Three pillars of a reducer's carrier end at height 0, and this part closes them, holding the upper ends of three crankshafts and the inner side of a ball bearing. The pillars offer M16 threads, 32 deep, in pairs 36 mm apart at 84.5 mm radius, and holes at 67.5 mm for 14 x 45 taper pins, 1:50; midway between pillars, at 71 mm radius, come bearing cups of 52 mm with backs at 19.75, a 1 mm shim and a 52 x 2 bore circlip on each. Around it run 36 balls of 16 mm on a 232 mm circle at height 11.5, pressing inward and upward at 45 degrees, up to 9 kN each in an emergency stop; gears and their clips turn above 32.8, peak torque through the joint is 3,875 N m, and 3,000 pieces a year are wanted.

With 9 kN on one ball, the rim must be hard, while the rest needs only strength. C45 suits both: forged, turned, bored, induction hardened at the raceway and ground. The raceway is cut into the 228 mm rim, so no separate ring takes room from the crank bores.

The plate is 30 mm thick, which stays 2.8 mm under the gears' clips. Screw heads must not stand in their way, so they sit in 26 mm counterbores, 18 deep. That leaves 12 mm under each head, and an M16 x 40 screw still reaches 28 mm into the pillar.

The crank bores run right through at 52 mm, with a 55 mm groove for each circlip and 7.25 mm of steel above it. The taper holes are reamed through plate and pillars together, so the two remain a pair. The centre bore is 68 mm.

CAD program (CadQuery, mm):

```python
"""Hold plate.

The solid stands on z = 0, where the pillars end. MID_Z, PILLAR_TOP, PLATE_TOP, UPPER_CLIP_Z and the z of dowel_hole
are heights from the carrier's output face, 85.5 lower.
"""

import math
import cadquery as cq

EDGE = 0.5  # lead-in of bores, seats and spigots
BREAK = 0.3  # on the edges of the counterbores
MID_Z = 65  # the plane between the two lobed discs that the crankshafts swing, below this plate
PIN_ROOM = 42
DISC_W = 19.5
BALL_D = 16
BALL_CIRCLE = 232
CONTACT_ANGLE, RACE_R = 45, 8.3
BALL_RISE = 11  # from the outer ring's back to the ball centres
ROW_Z = PIN_ROOM / 2 + BALL_RISE  # each row from the middle plane
RACE_SHIFT_R = (RACE_R - BALL_D / 2) * math.cos(math.radians(CONTACT_ANGLE))
RACE_SHIFT_Z = (RACE_R - BALL_D / 2) * math.sin(math.radians(CONTACT_ANGLE))
CRANK_R, CRANK_ANGLES = 71, (0, 120, 240)
PILLAR_ANGLES = [angle + 60 for angle in CRANK_ANGLES]
DISC_GAP = 1  # from the discs to each half of the carrier
PILLAR_TOP = MID_Z + DISC_W + DISC_GAP
PLATE_D, PLATE_T, PLATE_BORE, PLATE_EDGE = 228, 30, 68, 1
PLATE_TOP = PILLAR_TOP + PLATE_T
SCREW_R, SCREW_APART = 84.5, 36
SCREW_HOLE, SCREW_SINK, SCREW_SINK_DEEP = 17.5, 26, 18
SCREW_SPREAD = math.degrees(math.asin(SCREW_APART / 2 / SCREW_R))
SCREW_ANGLES = [angle + side * SCREW_SPREAD for angle in PILLAR_ANGLES for side in (-1, 1)]
DOWEL_D, DOWEL_L, DOWEL_R, DOWEL_SUNK = 14, 45, 67.5, 7  # taper pins DIN 7978, named by their small end
DOWEL_TAPER, DOWEL_OVER = 1 / 50, 0.012  # driven 0.6 past where they touch, and free again after as much
DOWEL_MOUTH = 16.2
TAPER_OD = 52
TAPER_T = 19.25
BORE_CLIP_T, BORE_CLIP_GROOVE, BORE_CLIP_SLOT = 2, 55, 2.15
WASHER_T = 1.5
SHIM_T = 1
CUP_Z = DISC_W + WASHER_T + TAPER_T  # each cup's back from the middle plane
UPPER_CLIP_Z = MID_Z + CUP_Z + SHIM_T


def round_the_axis(r, angles):
    return [(r * math.cos(math.radians(angle)), r * math.sin(math.radians(angle))) for angle in angles]


def lead_in(body, d, size=EDGE):
    """The chamfer at the mouths of the holes of diameter d that go down from the top face."""
    mouths = body.faces(">Z").edges("%CIRCLE").filter(lambda e: abs(e.radius() - d / 2) < 1e-3)
    return mouths.chamfer(size)


def dowel_hole(z):
    """The diameter at height z of the taper that runs through the hold plate into a pillar."""
    return DOWEL_D - DOWEL_OVER + DOWEL_TAPER * (z - PLATE_TOP + DOWEL_SUNK + DOWEL_L)


def inner_race(ball_z, side, shoulder_d):
    """An inner raceway as (r, z): its shoulder, which lies above the balls if side is 1, and its bottom."""
    r, z = BALL_CIRCLE / 2 + RACE_SHIFT_R, ball_z - side * RACE_SHIFT_Z
    return (shoulder_d / 2, z + side * math.sqrt(RACE_R**2 - (r - shoulder_d / 2) ** 2)), (r - RACE_R, z)


shoulder, bottom = inner_race(MID_Z + ROW_Z - PILLAR_TOP, 1, PLATE_D)
rim, bore = PLATE_D / 2, PLATE_BORE / 2
plate = (
    cq.Workplane("XZ")
    .polyline([shoulder, (rim, PLATE_T - PLATE_EDGE), (rim - PLATE_EDGE, PLATE_T), (bore + PLATE_EDGE, PLATE_T),
               (bore, PLATE_T - PLATE_EDGE), (bore, 0), (bottom[0] - EDGE, 0), (bottom[0], EDGE), bottom])
    .radiusArc(shoulder, RACE_R)
    .close()
    .revolve(360, (0, 0, 0), (0, 1, 0))
)

plate = (
    plate.faces(">Z").workplane(origin=(0, 0, PLATE_T))
    .pushPoints(round_the_axis(CRANK_R, CRANK_ANGLES))
    .hole(TAPER_OD)
)
plate = lead_in(plate, TAPER_OD)
clip_grooves = (
    cq.Workplane("XY", origin=(0, 0, UPPER_CLIP_Z + BORE_CLIP_T - PILLAR_TOP))
    .pushPoints(round_the_axis(CRANK_R, CRANK_ANGLES))
    .circle(BORE_CLIP_GROOVE / 2)
    .extrude(-BORE_CLIP_SLOT)
)
plate = plate.cut(clip_grooves)

plate = (
    plate.faces(">Z").workplane(origin=(0, 0, PLATE_T))
    .pushPoints(round_the_axis(SCREW_R, SCREW_ANGLES))
    .cboreHole(SCREW_HOLE, SCREW_SINK, SCREW_SINK_DEEP)
)
plate = lead_in(plate, SCREW_SINK, BREAK)

dowel_taper = cq.Solid.makeCone(dowel_hole(PILLAR_TOP) / 2, dowel_hole(PLATE_TOP) / 2, PLATE_T)
dowel_mouth = cq.Solid.makeCone(0, DOWEL_MOUTH / 2, DOWEL_MOUTH / 2, pnt=cq.Vector(0, 0, PLATE_T - DOWEL_MOUTH / 2))
dowels = cq.Workplane("XY").pushPoints(round_the_axis(DOWEL_R, PILLAR_ANGLES))
plate = plate.cut(dowels.eachpoint(lambda loc: dowel_taper.moved(loc)))
plate = plate.cut(dowels.eachpoint(lambda loc: dowel_mouth.moved(loc)))

result = plate
```
